Behind the jaw of an animatronic dinosaur, the throat needs a soft cover that moves with the head. Measure from the nod axis, forward and down. At the rear it meets the neck's sleeve on a cylinder of 270 mm radius about that axis. Above, the removable face mask rests on it 35 mm below the axis and is held by hook-and-loop tape; ahead of 335 mm the mask hangs lower, to some 48 mm. The front end is 365 mm ahead; a pleated jaw sleeve is glued round the outside behind it. To run on smoothly from its neighbours, the outside is 122 mm wide each side and 148 mm down at the front, 137 and 158 at 310 mm, and 144 and 167 at 240 mm. The sleeve pulls with up to 6 N m about the jaw's hinge, which lies 320 mm ahead and 61 mm down. Sun, rain and frost reach it, and 12 are needed a year.

Since the neighbours give the outer shape, what remains is how thick the cover is and where it ends. It is a short trough, open above, moulded as sponge under a brushed silicone hide. A stretch fabric lies between the two, because sponge does not stick to silicone.

The wall is 17 to 20 mm from 310 mm ahead to the rear, and some 25 mm at the rear of the upper edge, where a roll of skin begins. Toward the front end it thins to about 12 mm; that end bears neither the tape nor the jaw sleeve. The level part of the upper edge is 14 mm wide at its narrowest. It must keep its shape without a hoop of its own, and its upper edge must be wide enough for the mask's tape, which is sewn to the fabric across the whole edge.

That edge runs level, 35 mm below the nod axis, as far as 335 mm ahead. Beyond, it drops and slopes down to the front end. The rear is cut to the 270 mm cylinder, so that it meets the neck's sleeve all round and can be glued to it: squarely at the sides, and at a slant of some 45 degrees underneath.

CAD program (build123d, mm):

```python
"""Throat skin, drawn where it sits on the animal: the head points to -y, z is up, and the nod axis runs along x through y = -5350, z = 3370."""

import functools
import math
from bisect import bisect
from build123d import *

LIFT = Vector(0, -560, 3000)  # neck lift, about x
BEND = Vector(0, -3100, 3185)  # neck side bend, upright
TURN = Vector(0, -5050, 3325)  # head turn, upright
NOD = Vector(0, -5350, 3370)  # head nod, about x
JAW = Vector(0, -5670, 3309)  # jaw hinge, about x
TAIL_PINS = [Vector(0, 3500, 2810), Vector(0, 5100, 2820), Vector(0, 6400, 2770), Vector(0, 7600, 2630)]  # the sway, then three sprung joints
TRUNK = [
    (-5715, 122, 3222, 3584, 3385), (-5660, 137, 3212, 3584, 3382), (-5590, 144, 3203, 3582, 3370), (-5500, 147, 3190, 3578, 3352), (-5200, 158, 3136, 3545, 3298),
    (-4900, 174, 3084, 3515, 3250), (-4300, 200, 3014, 3498, 3190), (-3700, 220, 2960, 3490, 3150), (-3100, 246, 2892, 3482, 3105), (-2500, 282, 2800, 3476, 3045),
    (-1900, 328, 2692, 3484, 2985), (-1300, 385, 2560, 3498, 2920), (-900, 438, 2452, 3530, 2890), (-540, 500, 2295, 3578, 2860), (-250, 562, 2060, 3636, 2790),
    (100, 628, 1862, 3680, 2690), (500, 688, 1762, 3668, 2610), (1050, 728, 1725, 3605, 2560), (1600, 718, 1755, 3530, 2570), (2200, 645, 1905, 3465, 2630),
    (2800, 535, 2125, 3385, 2720), (3500, 415, 2330, 3290, 2800), (4300, 322, 2460, 3190, 2820), (5100, 258, 2540, 3105, 2820), (6400, 185, 2570, 2965, 2770),
    (7600, 125, 2495, 2765, 2630), (8600, 72, 2365, 2525, 2445), (9250, 34, 2265, 2345, 2305), (9400, 12, 2256, 2286, 2271),
]
NECK_RIDGE = [(-5620, 0), (-5400, 16), (-4300, 28), (-2500, 38), (-1200, 50), (-750, 42), (-400, 0)]  # y, height of the rib line along each side
RIDGE_ANGLE, RIDGE_WIDTH = 116, (22, 8)  # degrees from the top line; it rises gently from above and tucks in sharply below
FOLDS = [(-5600, -4660, 118, 8), (-4660, -3440, 244, 7), (-3440, -2960, 160, 8), (-2960, -1500, 292, 11), (-1500, -200, 185, 20), (3300, 4050, 250, 16), (4950, 5450, 165, 8),
         (6250, 6680, 143, 6), (7450, 7800, 116, 4)]
COLLAR = [([(-5620, 3350), (-5580, 3395), (-5545, 3450), (-5535, 3510)], 24, 11)]  # the roll of skin behind the jaw
WARTS, WART = (-4980, -4770, -4560), (133, 36, 7, 14)  # under the ridge behind the head: their y; degrees from the top line, half length, half width in degrees, rise
SKULL = [(-6170, 20, 3246, 3280, 3254), (-6163, 46, 3238, 3316, 3252), (-6144, 73, 3228, 3364, 3244), (-6110, 94, 3218, 3425, 3236), (-6060, 107, 3218, 3482, 3238),
         (-6000, 114, 3240, 3538, 3264), (-5945, 120, 3272, 3572, 3302), (-5890, 126, 3284, 3574, 3312), (-5840, 133, 3292, 3580, 3318), (-5755, 146, 3326, 3592, 3360),
         (-5690, 151, 3316, 3588, 3364), (-5630, 146, 3280, 3580, 3366), (-5510, 147, 3270, 3574, 3360)]
SKULL_FULLNESS = [(-5760, 2.5, 4), (-5600, 2, 3)]  # y, above and below the lip line
MANDIBLE = [(-486, 20, -26, 4, -6), (-478, 46, -46, 8, -4), (-456, 71, -72, 8, -6), (-416, 88, -88, 4, -12), (-360, 98, -86, 0, -18), (-280, 108, -88, 10, -12),
            (-190, 121, -104, 2, -20), (-120, 141, -126, 14, -24), (-60, 150, -132, 16, -28), (-10, 147, -130, 14, -26), (30, 143, -128, 12, -24)]
SLEEVES = {"Root sleeve": (LIFT, "x", -540, 760, 32), "Bend sleeve": (BEND, "z", -2940, 430, 16), "Turn sleeve": (TURN, "z", -4700, 215, 18), "Nod sleeve": (NOD, "x", -5150, 270, None),
           "Sway sleeve": (TAIL_PINS[0], "z", 3300, 640, 32), "Tail sleeve 1": (TAIL_PINS[1], "z", 4930, 420, 20), "Tail sleeve 2": (TAIL_PINS[2], "z", 6240, 330, 16),
           "Tail sleeve 3": (TAIL_PINS[3], "z", 7440, 260, 14)}
RIBS = [-450, -150, 120, 700, 1000, 1520, 1780, 2240, 2660, 2980, 3270]  # y of the body's ribs
WALLS = [(-5760, 17), (-5660, 17), (-5500, 19), (-5150, 21), (-4700, 29), (-3400, 34), (-2940, 38), (-1080, 60), (-800, 52), (-540, 52), *((y, 52) for y in RIBS), (3300, 50),
         (3950, 48), (4930, 40), (5380, 36), (6240, 32), (6630, 28), (7440, 24), (7780, 24), (8800, 24)]
FACETS = 24  # the cores are built up from flat boards
THROAT_SEAM = 3335


def curve(rows):
    """A function through the rows, by their first column; smooth, and never overshooting them."""
    keys = [r[0] for r in rows]
    rates = [[(v - u) / (b[0] - a[0]) for u, v in zip(a[1:], b[1:])] for a, b in zip(rows, rows[1:])]
    slopes = [rates[0], *([2 * p * q / (p + q) if p * q > 0 else 0 for p, q in zip(a, b)] for a, b in zip(rates, rates[1:])), rates[-1]]

    def at(s):
        k = min(max(bisect(keys, s) - 1, 0), len(rows) - 2)
        h = keys[k + 1] - keys[k]
        t = min(max((s - keys[k]) / h, 0), 1)
        return [(1 + 2 * t) * (1 - t) ** 2 * a + t * (1 - t) ** 2 * h * p + t * t * (3 - 2 * t) * b + t * t * (t - 1) * h * q
                for a, b, p, q in zip(rows[k][1:], rows[k + 1][1:], slopes[k], slopes[k + 1])]
    return at


def sin(degrees):
    return math.sin(math.radians(degrees))


def cos(degrees):
    return math.cos(math.radians(degrees))


def bell(*offsets):
    return math.exp(-sum(v * v for v in offsets))


def folded(folds, s, wander):
    """How deep the skin lies in its folds at s; they wander by a share of their pitch, and die out at both ends."""
    return sum(depth * sin(180 * (s - a) / (b - a)) ** 0.8 * sin(180 * ((s - a) / pitch + wander)) ** 2 for a, b, pitch, depth in folds if a < s < b)


def relief(lines, y, z):
    """How far ridges and creases raise the skin at y and z."""
    def distance(a, b):
        dy, dz = b[0] - a[0], b[1] - a[1]
        t = min(max(((y - a[0]) * dy + (z - a[1]) * dz) / (dy * dy + dz * dz), 0), 1)
        return math.hypot(y - a[0] - t * dy, z - a[1] - t * dz)
    return sum(rise * bell(min(map(distance, line, line[1:])) / width) for line, width, rise in lines)


trunk_at, ridge_at, skull_at, fullness_at, mandible_at = map(curve, (TRUNK, NECK_RIDGE, SKULL, SKULL_FULLNESS, MANDIBLE))


def trunk_point(y, angle, sunk=0):
    """The skin of neck, body and tail, or a layer sunk under it, at an angle from the top line round the left flank."""
    half, low, top, mid = trunk_at(y)
    down = abs((angle + 180) % 360 - 180)
    fold = folded(FOLDS, y, 0.3 * cos(2 * down) + 0.5 * cos(down)) * (0.55 + 0.45 * cos(1.3 * (down - 50)))
    ridge = ridge_at(y)[0] * bell((down - RIDGE_ANGLE) / RIDGE_WIDTH[down > RIDGE_ANGLE])
    fold += sunk - WART[3] * sum(bell((y - at) / WART[1], (down - WART[0]) / WART[2]) for at in WARTS)
    x, z = (half - fold + ridge) * sin(angle), mid + ((top - mid if down < 90 else mid - low) - fold) * cos(angle)
    return x + relief(COLLAR, y, z) * math.tanh(x / 45), y, z


def spread(a, b, pitch):
    count = max(round(abs(b - a) / pitch), 3)
    return [a + (b - a) * k / count for k in range(count + 1)]


def meridian(point, stations, angle, band):
    """Splines along the skin through the stations, band by band; they share their tangents."""
    last, numbered = len(stations) - 1, list(enumerate(stations))

    def at(k):
        return Vector(point(*between(numbered, k), angle))

    def slope(k):
        a, b = max(k - 0.25, 0), min(k + 0.25, last)
        return (at(b) - at(a)) / (b - a)

    knots = [round(last * k / count) for count in [math.ceil(last / band)] for k in range(count + 1)]
    bands = [(range(a, b + 1), slope(a) * b, slope(b) * b) for a, b in zip(knots, knots[1:])]  # each at a pace of its own, so that a loft keeps it whole
    return Wire([Edge.make_spline([at(k) for k in ks], ends, parameters=[k / ks[-1] for k in ks], scale=False) for ks, *ends in bands])


def sculpted(point, stations, strips=14, steps=4, band=5):
    """A solid through a point function: narrow strips are lofted across its meridians."""
    angles = [(k / steps + 0.5) * 360 / strips for k in range(strips * steps)]
    lines = [meridian(point, stations, a, band) for a in angles]
    ribbons = [Shell.make_loft((lines + lines[:1])[k:k + steps + 1]) for k in range(0, len(lines), steps)]
    ends = []
    for s in (stations[0], stations[-1]):
        rim = [Vector(point(s, a)) for a in angles[::steps]]
        ends.append(Face(Wire([min(r.edges(), key=lambda e: (e @ 0 + e @ 1 - a - b).length) for r, a, b in zip(ribbons, rim, rim[1:] + rim[:1])])))
    return Solid(Shell([face for r in ribbons for face in r.faces()] + ends)).fix()


def boarded(sections):
    """A solid of flat boards through sections that have the same number of corners."""
    sections = [[Vector(p) for p in section] for section in sections]
    outlines = [sections[0], sections[-1]]
    for near, far in zip(sections, sections[1:]):
        for a, b, c, d in zip(near, near[1:] + near[:1], far[1:] + far[:1], far):
            flat = abs((b - a).cross(d - a).normalized().dot(c - a)) < 1e-7
            outlines += [[a, b, c, d]] if flat else [[a, b, c], [a, c, d]]
    return Solid(Shell([Face(Wire.make_polygon(outline)) for outline in outlines])).fix()


def between(rows, s):
    """Straight from row to row, by their first column."""
    k = min(max(bisect([r[0] for r in rows], s) - 1, 0), len(rows) - 2)
    t = (s - rows[k][0]) / (rows[k + 1][0] - rows[k][0])
    return [a + (b - a) * t for a, b in zip(rows[k][1:], rows[k + 1][1:])]


def slab(x=(-2000, 2000), y=(-7000, 10000), z=(0, 4500)):
    return Solid.make_box(*(abs(b - a) for a, b in (x, y, z)), Plane((min(x), min(y), min(z))))


def drum(centre, way, radius, length):
    return Solid.make_cylinder(radius, length, Plane(Vector(centre) - Vector(way) * (length / 2), z_dir=way))


def prism_x(outline, x0, x1):
    """An outline of (y, z) points, drawn out along x."""
    return Solid.extrude(Face(Wire.make_polygon([(x0, y, z) for y, z in outline])), (x1 - x0, 0, 0))


def room_within(walls):
    return [(y, half - wall, low + wall, top - wall, mid) for y, wall in walls for half, low, top, mid in [trunk_at(y)]]


ROOM = room_within(WALLS)


def oval(y, grow=0.0, room=ROOM):
    """The room's left half at y as four arcs of 45 degrees, from the top line down: (centre x, centre z, radius)."""
    half, low, top, mid = between(room, y)
    arcs = []
    for high, way in ((top - mid, 1), (mid - low, -1)):
        mean, lean = (half + high) / 2, (high - half) / 2 / (math.sqrt(2) - 1)
        arcs += [(0, mid + way * (high - mean + lean), mean - lean + grow), (half - mean - lean, mid, mean + lean + grow)][::way]
    return arcs


def room_section(y, grow, room):
    """Flats that touch the oval all round."""
    arcs, step = oval(y, grow, room), 360 / FACETS
    flats = [(a, cx * sin(a) + cz * cos(a) + r) for k in range(FACETS // 2) for a in [(k + 0.5) * step] for cx, cz, r in [arcs[int(a // 45)]]]
    flats = [(-flats[0][0], flats[0][1]), *flats, (360 - flats[-1][0], flats[-1][1])]
    left = [((q * cos(a) - p * cos(b)) / sin(step), y, (p * sin(b) - q * sin(a)) / sin(step)) for (a, p), (b, q) in zip(flats, flats[1:])]
    return left + [(-x, y, z) for x, y, z in left[-2:0:-1]]


def trunk_room(a, b, grow=0, room=ROOM):
    a, b = sorted((a, b))
    return boarded([room_section(y, grow, room) for y in (a, *(r[0] for r in room if a + 1 < r[0] < b - 1), b)])


def barrel(sleeve, grow):
    pivot, axis, _, radius, _ = SLEEVES[sleeve]
    return drum(pivot, (1, 0, 0) if axis == "x" else (0, 0, 1), radius + grow, 1800)


def outward(sleeve):
    """1 where the tail runs away from the body, -1 along the neck."""
    return 1 if SLEEVES[sleeve][0].Y > 0 else -1


def seam_start(sleeve):
    """The y where the sleeve's far seam comes nearest its pivot."""
    pivot, axis, _, radius, _ = SLEEVES[sleeve]
    half, low, top, _ = trunk_at(pivot.Y + outward(sleeve) * radius * 0.6)
    reach = max(top - pivot.Z, pivot.Z - low) if axis == "x" else half + ridge_at(pivot.Y)[0]
    return pivot.Y + outward(sleeve) * round(math.sqrt(radius**2 - reach**2) - 20)


def behind_seam(sleeve, grow=0):
    """All that lies on the body's side of a sleeve's far seam."""
    return barrel(sleeve, grow) + slab(y=(SLEEVES[sleeve][0].Y - outward(sleeve) * 400, seam_start(sleeve) + outward(sleeve) * 5))


def hollowed(body, cores):
    with BuildPart() as skin:
        add(body)
        for core in cores:
            add(core, mode=Mode.SUBTRACT)
    return skin.part


@functools.cache
def throat_body():
    return sculpted(trunk_point, spread(TRUNK[0][0], seam_start("Nod sleeve"), 20))


@functools.cache
def throat_form():
    front, rear = TRUNK[0][0], seam_start("Nod sleeve")
    body = throat_body() - behind_seam("Nod sleeve")
    above = prism_x([(front - 20, JAW.Z - 20), (JAW.Y - 15, JAW.Z + 8), (JAW.Y - 15, THROAT_SEAM), (-5400, THROAT_SEAM), (-5400, 3700), (front - 20, 3700)], -300, 300)
    return body, [above + trunk_room(front - 10, rear + 10)]


result = hollowed(*throat_form())
```
